Screws poured into a vibratory bowl land in the middle and have to move out to a spiral ledge at the wall. This part makes them do so. It lies on the flat bottom of a stainless pan, to which it is welded, inside the ledge's inner edge at 64.4 mm radius. An M8 bolt on the axis holds the bowl to its drive. The bolt's 16 mm washer bears on this part, and a spacer sleeve 16 mm across and 12 mm high carries the clamping force down to the pan. The bowl trembles near 65 Hz, and screws rub on the surface all day. 300 are needed each year.

A cone sheds the screws outward, and its height is already set: the top must rest on the 12 mm sleeve.

From there the surface falls to the pan at a radius of 63.8 mm, a slope of 13°. That is too flat for steel screws to rush down, but enough for them to creep outward as the bowl shakes. The foot stops just inside the ledge.

The top is a flat about 23 mm across, so the 16 mm washer bears fully, with a 9 mm hole for the bolt. The sleeve takes the clamping force, and the cone itself carries only screws.

I spin it from 1.52 mm 304. It is a plain round form, and the same stainless as the pan makes the weld simple. A lining on top takes the rubbing. It is sprayed urethane, so the 16 mm seat of the washer must be masked from it: there it would creep and let the bolt slacken.

The part in OpenSCAD (millimetres):

```openscad
// Bowl floor. The pan's flat bottom, on which the foot lies, is at z = BOWL_Z (303.21); z = 0 is the bench under the machine.

$fn = 180;

THIN = 1.21;
SHEET = 1.52;
CLEAR_8 = 9.0;
FEEDER_TOP_Z = [272, 302];
BOWL_Z = FEEDER_TOP_Z[1] + THIN;
CONE_H = 12;
CONE_R = 63.8;

PAN_BEND = 3;
FLAT_R = 12;
SLOPE = atan2(CONE_H, CONE_R - FLAT_R);
BEND_CENTRE = [FLAT_R - PAN_BEND * tan(SLOPE / 2), BOWL_Z + CONE_H - PAN_BEND];
BEND_STEPS = 8;

// A point at distance r from c, at angle a from the vertical.
function polar(c, r, a) = c + r * [sin(a), cos(a)];

// The section of sheet, bent with the inner radius PAN_BEND.
module strip() {
    polygon(concat(
        [[CLEAR_8 / 2, BOWL_Z + CONE_H]],
        [for (i = [0:BEND_STEPS]) polar(BEND_CENTRE, PAN_BEND, SLOPE * i / BEND_STEPS)],
        [[CONE_R, BOWL_Z], polar([CONE_R, BOWL_Z], SHEET, SLOPE)],
        [for (i = [BEND_STEPS:-1:0]) polar(BEND_CENTRE, PAN_BEND + SHEET, SLOPE * i / BEND_STEPS)],
        [[CLEAR_8 / 2, BOWL_Z + CONE_H + SHEET]]
    ));
}

rotate_extrude()
    strip();
```
